- Job: keep a robot's battery from sliding on the floor pan. One stop stands at each of three sides; a frame rail bounds the fourth and a strap holds the battery down.
- Battery: 181 x 167 x 77 mm, 5.8 kg, flat-sided, lifted out after every match.
- Datum: the battery's side face and the pan's top. Leave 1 to 2 mm of play to the battery.
- Pan: 3 mm aluminium sheet, reachable from below. Only low heads may stand under it.
- Room: 30 mm outward from the battery's face.
- Load: a bump that stops the robot from 2 m/s in 40 mm, or 50 m/s². That is 290 N on one stop.
- Dry, indoors. Three a year.

The stop needs a flat face toward the battery and a foot on the pan. That is an angle, so I saw 80 mm from 25.4 x 25.4 x 2 mm 6061-T6 bar and drill it.

The foot points away from the battery, so nothing lies under it. With 1.5 mm of play the foot ends 26.9 mm from the battery, inside the 30 mm.

If the whole 290 N acts at the top of the upright leg, the bending stress at its root is 290 x 23.4 / (80 x 2² / 6) = 127 MPa. 6061-T6 yields at about 240 MPa or more.

Two 4.9 mm holes, 56 mm apart, take 4.8 mm blind rivets set from below. Pan and foot make 5 mm, in the middle of a 4 to 6 mm grip. The holes lie 15 mm from the upright face, clear of the leg.

The model, in build123d:

```python
"""Battery stop."""

from build123d import *

TUBE_W = 25.4
WALL = 2
RIVET_HOLE = 4.9
STOP_L = 80
STOP_RIVETS = (-28, 28)
STOP_HOLE = 15


def holes(points, d, plane=Plane.XY, depth=None):
    """Holes square to a plane: right through, or depth below it."""
    with BuildSketch(plane) as circles:
        with Locations(*points):
            Circle(d / 2)
    extrude(circles.sketch, amount=depth or 400, dir=-plane.z_dir, both=depth is None, mode=Mode.SUBTRACT)


def angle_bar(length, foot, rise, wall=WALL):
    """Adds an angle along x, with its foot toward +y and its other leg up."""
    with BuildSketch(Plane.YZ) as legs:
        Polygon((0, 0), (foot, 0), (foot, wall), (wall, wall), (wall, rise), (0, rise), align=None)
    extrude(legs.sketch, amount=length / 2, both=True)


with BuildPart() as stop:
    angle_bar(STOP_L, TUBE_W, TUBE_W)
    holes([(x, STOP_HOLE) for x in STOP_RIVETS], RIVET_HOLE)

result = stop.part
```
